Two small levers in a humidity switch each turn on a fixed post that stands on the circuit board. Design that post; we use 100,000 a year.

Heights count from the board's front face. The board is 1.6 mm thick with a 3.0 mm hole, and the post is soldered there together with the other components. The lever is 6.5 mm high, has 2.7 mm holes in both cheeks, and must run with its underside at 3.5 mm. In one of the two levers these holes end in a square vee, which a spring holds on the post. A DIN 6799 clip of size 1.9, 0.5 mm thick, keeps it on, with 0.3 mm of end play. The lever pushes sideways with up to 7 N and swings only a few degrees, without grease, at 0 to 60 C. There is free height up to 12.5 mm.

Soldering and dry running point to brass, and 100,000 a year to cold heading: both ends are extruded from the wire and the shoulder is upset. Only the clip's groove is turned.

The 2.9 mm tail leaves 0.1 mm in the hole for solder and comes 0.8 mm out of the back for a fillet. The shoulder, 4 mm across and 3.5 mm high, sits on the board and carries the lever at its height. Above it the journal is 2.5 mm, which gives the lever 0.2 mm of play in round holes; where the holes have a vee, the spring takes the play up. With 7 N at the lever's mid-height the bending stress is highest in the tail, at the board's face: 7 x 6.75 / 2.39 = 20 MPa, which brass takes easily.

The groove has a 1.9 mm root and begins at 10.25 mm, so the clip rests 0.3 mm above the lever. The post ends at 12 mm, with chamfered ends that lead the lever and the tail in.

CAD program (OpenSCAD, mm):

```openscad
// Pivot post.

$fn = 96;

PLAY = 0.2;
FIT = 0.1;
END_PLAY = 0.3;
PIVOT_D = 2.7;
POST_H = 12;
SHOULDER_D = 4;
SHOULDER_H = 3.5;
TAIL_D = 2.9;
TAIL_L = 2.4;
POINT = 0.2;
CLIP_GROOVE = 1.9;
CLIP_T = 0.5;
LEVER_H = 6.5;

CLIP_Z = SHOULDER_H + LEVER_H + END_PLAY;
eps = 0.01;

// A brass stud on the board: its tail, then its shoulder and pivot.
module stud(tail_d, shoulder_d, shoulder_h, pivot_d, post_h) {
    rotate_extrude()
        polygon([
            [0, -TAIL_L],
            [tail_d / 2 - POINT, -TAIL_L],
            [tail_d / 2, -TAIL_L + POINT],
            [tail_d / 2, 0],
            [shoulder_d / 2, 0],
            [shoulder_d / 2, shoulder_h],
            [pivot_d / 2, shoulder_h],
            [pivot_d / 2, post_h - POINT],
            [pivot_d / 2 - POINT, post_h],
            [0, post_h]
        ]);
}

module groove(root_d, z, width) {
    translate([0, 0, z])
        difference() {
            cylinder(r = root_d, h = width);
            translate([0, 0, -eps])
                cylinder(d = root_d, h = width + 2 * eps);
        }
}

difference() {
    stud(TAIL_D, SHOULDER_D, SHOULDER_H, PIVOT_D - PLAY, POST_H);
    groove(CLIP_GROOVE, CLIP_Z - FIT / 2, CLIP_T + FIT / 2);
}
```
